This insulator carries a fixed contact or a hinge of an indoor 12 kV disconnector, with 4 mm steel under it and an M12 bolt from below; the copper's seat is 130 mm above the steel and is held by one M10 screw on the same axis. It has to withstand 42 kV for a minute and a 75 kV impulse, with 120 mm of air as the aim. In a short circuit the conductors push sideways with 2600 N/m; half of a 0.7 m span puts 910 N on a post, 168 mm above its foot, and 3600 posts are needed a year.

The post is a plain epoxy cylinder, 75 mm in diameter, gelled under pressure round a brass insert below and a brass electrode above. At 3600 a year a mould pays, and casting the metal in leaves no air gap beside it.

- **Strength:** the side load makes 910 × 0.168 = 153 N m at the foot. The flat of the foot reaches 35.5 mm from the axis, so the bolt sees about 4.3 kN. A slimmer foot would raise that.
- **Insulation:** 57 mm of resin lie between insert and electrode, so 42 kV mean 0.74 kV/mm on average. The electrode's head is rounded, because the field is strongest at its edge.
- **Contact:** the resin ends at 129 mm and the electrode stands 1 mm proud, so the copper bears on metal.

The outside measures 129 mm from end to end. Bolt heads and overhanging copper shorten the way through the air, so the impulse test must confirm it.

The part in build123d (millimetres):

```python
"""Plain post."""

from build123d import *

POST_H, POST_D, PROUD = 130, 75, 1  # the metal stands proud, so that bars and lugs don't bear on the resin
INSERTS = {5: (10, 20, 8), 8: (14, 20, 14), 10: (17, 28, 21), 12: (22, 35, 26)}  # thread: outer diameter, length, depth of thread
INSERT_R = 2  # rounds an insert's inner end, where the field is strongest
ELECTRODE_NECK, ELECTRODE_R, ELECTRODE_D, ELECTRODE_L = 9, 8, 30, 38
CUT = Mode.SUBTRACT


def outline(plane, corners):
    """A closed outline through corners (u, v), or (u, v, radius) where they are rounded; a negative radius is a chamfer."""
    with BuildSketch(plane) as sketch:
        Polygon(*[c[:2] for c in corners], align=None)
        for corner in corners:
            if len(corner) == 3:
                (fillet if corner[2] > 0 else chamfer)(sketch.vertices().sort_by_distance((*corner[:2], 0))[0], abs(corner[2]))
    return sketch.sketch


def turned(profile, mode=Mode.ADD):
    """A profile in (radius, z) turned about the z axis."""
    revolve(outline(Plane.XZ, profile), Axis.Z, mode=mode)


def sink(profile, points, out):
    """Cuts a turned profile, whose mouth lies at z = 0, into a face at each point."""
    with BuildPart(mode=Mode.PRIVATE) as room:
        turned(profile)
    add([Plane(point, z_dir=out) * room.part for point in points], mode=CUT)


def insert_profile(d):
    """A cast-in insert: its mouth at z = 0, waisted so that the resin holds it."""
    r, length = INSERTS[d][0] / 2, INSERTS[d][1]
    return [(0, 0), (r, 0), (r, -10), (r - 1.5, -10), (r - 1.5, -16), (r, -16), (r, -length, INSERT_R), (0, -length)]


def insert_rooms(d, points, out):
    sink(insert_profile(d), points, out)


def electrode_head(seat_d, d, length):
    """Corners of a live insert, from its seat at z = 0 over the neck and round the head."""
    return [(0, 0), (seat_d / 2, 0), (seat_d / 2, -ELECTRODE_NECK, 0.5), (d / 2, -ELECTRODE_NECK, 3), (d / 2, -length, ELECTRODE_R)]


POST_ELECTRODE = [*electrode_head(INSERTS[10][0], ELECTRODE_D, ELECTRODE_L), (0, -ELECTRODE_L)]


def post_insulator(core, ribs, electrode):
    turned([(0, 0), (core / 2, 0, 2), *ribs, (core / 2, POST_H - PROUD, 2), (0, POST_H - PROUD)])
    insert_rooms(12, [(0, 0, 0)], (0, 0, -1))
    sink(electrode, [(0, 0, POST_H)], (0, 0, 1))


with BuildPart() as post:
    post_insulator(POST_D, [], POST_ELECTRODE)

result = post.part
```
